The frame holds a telescope mount's two drives at right angles, their axes crossing at its centre, and houses motors and electronics against dew; it may be 110 mm long at most in any direction, and 300 are needed a year. Each drive has outside a reducer with a 79 mm flange 8 mm thick, a 48 mm pilot 2 mm long and six M4 × 14 screws on a 71 mm circle, and inside, on the same axis, a bearing housing with a 70 mm flange, a 48 mm spigot 4 mm long and three M3 screws on a 63 mm circle, driven from outside; the polar drive's motor and brake reach 92 mm in from the reducer's face. Opposite the second drive sits a counterweight socket with an 18 mm spigot 2 mm long and four M4 screws on a 27 mm circle, the loads are 30 N·m of torque and 28 N·m of bending at a drive, and the two sides parallel to both axes must open for service.

Squareness between the drives matters most, so all four walls are one piece: thick 6061-T6 square tube, sawn and machined to a 100 mm cube. Its open ends are the service openings.

The drive walls are 7 mm thick and give the M4 screws 6 mm of thread. The other two are 5 mm. That leaves 95 mm for the 92 mm drive.

One 48 mm bore takes the reducer's pilot from outside and the housing's spigot from inside. The housing's seat, 72 mm across, is cut 0.5 mm into the inner face, so it is true to the bore whatever the tube's finish. An O-ring groove, 1.15 mm deep, surrounds the bore outside.

Each end is sunk 2 mm inside a 1.5 mm rim, which protects the cover's edge. Inner corners of 8.5 mm radius leave at least 2.7 mm of metal round the covers' M3 threads. The counterweight seat is a blind 2.5 mm recess, so only the four M4 threads pass through that wall.

The part in build123d (millimetres):

```python
"""Box frame."""

from math import cos, radians, sin
from build123d import *

PITCH = {2: 0.4, 3: 0.5, 4: 0.7, 5: 0.8, 6: 1, 8: 1.25, 12: 1.75}
TAP_DRILL = {2: 1.6, 3: 2.5, 4: 3.3, 5: 4.2, 6: 5, 8: 6.8, 12: 10.2}
CLEARANCE = {2: 2.4, 3: 3.4, 4: 4.5, 5: 5.5, 6: 6.6}
COUNTERSINK = {3: 6.72, 5: 11.2}  # ISO 10642 heads
BOX, BOX_R, BOX_RIM = 100, 4.5, 1.5
DRIVE_WALL, THIN_WALL, ROOM_R = 7, 5, 8.5
COVER_T = 2
COVER_SCREWS = 91
COVER_THREAD = 6
BOSS_SPIGOT_D = 18
BOSS_SEAT = 2.5
BOSS_CIRCLE = 27
UNIT_CIRCLE = 71
UNIT_PILOT_D = 48
O_RING, GROOVE_W, GROOVE_DEPTH = (50, 1.5), 2.1, 1.15  # the ring's bore and section; its groove is cut in each drive wall's outer face
SPOT_D, SPOT_DEPTH, SPOT_ROOM = 72, 0.5, 6  # the housing's seat inside the wall, cut together with the reducer's face and pilot
HOUSING_CIRCLE = 63
HOUSING_SEAT = SPOT_DEPTH - DRIVE_WALL
COVER_Y = -BOX / 2 + COVER_T
DOWN = (Align.CENTER, Align.CENTER, Align.MAX)


def ring_of(circle, angles):
    """Points on a bolt circle."""
    return [(circle / 2 * cos(radians(a)), circle / 2 * sin(radians(a))) for a in angles]


def grid_of(w, h, centre=(0, 0)):
    """The four corners of a rectangle."""
    return [(centre[0] + i * w / 2, centre[1] + j * h / 2) for i, j in ((1, 1), (-1, 1), (-1, -1), (1, -1))]


UNIT_HOLES = ring_of(UNIT_CIRCLE, range(30, 360, 60))
HOUSING_HOLES = ring_of(HOUSING_CIRCLE, range(60, 360, 120))
BOSS_HOLES = ring_of(BOSS_CIRCLE, range(45, 360, 90))
COVER_HOLES = grid_of(COVER_SCREWS, COVER_SCREWS)
RA_WALL = Plane((-BOX / 2, 0, 0), x_dir=(0, 0, -1), z_dir=(-1, 0, 0))
DEC_WALL = Plane.XY.offset(BOX / 2)
BOSS_WALL = Plane((0, 0, -BOX / 2), x_dir=(1, 0, 0), z_dir=(0, 0, -1))
PORT_SEAT = Plane.XZ.offset(-COVER_Y)
BACK_SEAT = Plane((0, -COVER_Y, 0), x_dir=(-1, 0, 0), z_dir=(0, 1, 0))


def tap(size, depth):
    """Blind threads at the current places, with the tap drill's run-on."""
    Cylinder(size / 2, depth, align=DOWN, mode=Mode.SUBTRACT)
    Cylinder(TAP_DRILL[size] / 2, depth + 2 * PITCH[size], align=DOWN, mode=Mode.SUBTRACT)


def sink(d, depth):
    """Flat-bottomed holes at the current places."""
    Cylinder(d / 2, depth, align=DOWN, mode=Mode.SUBTRACT)


def countersink(size, depth):
    """Clearance holes with the seat of an ISO 10642 head."""
    sink(CLEARANCE[size], depth)
    Cone(size / 2, COUNTERSINK[size] / 2, (COUNTERSINK[size] - size) / 2, align=DOWN, mode=Mode.SUBTRACT)


room, seat = BOX - DRIVE_WALL - THIN_WALL, BOX - 2 * BOX_RIM
shift = (DRIVE_WALL - THIN_WALL) / 2
with BuildPart() as frame:
    with BuildSketch(Plane.XZ):
        RectangleRounded(BOX, BOX, BOX_R)
        with Locations((shift, -shift)):
            RectangleRounded(room, room, ROOM_R, mode=Mode.SUBTRACT)
    extrude(amount=BOX / 2, both=True)
    with BuildSketch(PORT_SEAT, BACK_SEAT):
        RectangleRounded(seat, seat, BOX_R - BOX_RIM)
    extrude(amount=COVER_T, mode=Mode.SUBTRACT)
    with Locations(PORT_SEAT, BACK_SEAT), Locations(*COVER_HOLES):
        tap(3, COVER_THREAD)
    with Locations(RA_WALL, DEC_WALL):
        sink(UNIT_PILOT_D, DRIVE_WALL)
        with Locations(*UNIT_HOLES):
            sink(4, DRIVE_WALL)
        with Locations(*HOUSING_HOLES):
            countersink(3, DRIVE_WALL)
        with Locations((0, 0, HOUSING_SEAT)):
            sink(SPOT_D, SPOT_ROOM)
    with BuildSketch(RA_WALL, DEC_WALL):
        Circle(O_RING[0] / 2 + GROOVE_W)
        Circle(O_RING[0] / 2, mode=Mode.SUBTRACT)
    extrude(amount=-GROOVE_DEPTH, mode=Mode.SUBTRACT)
    with Locations(BOSS_WALL):
        sink(BOSS_SPIGOT_D, BOSS_SEAT)
        with Locations(*BOSS_HOLES):
            sink(4, THIN_WALL)

result = frame.part
```
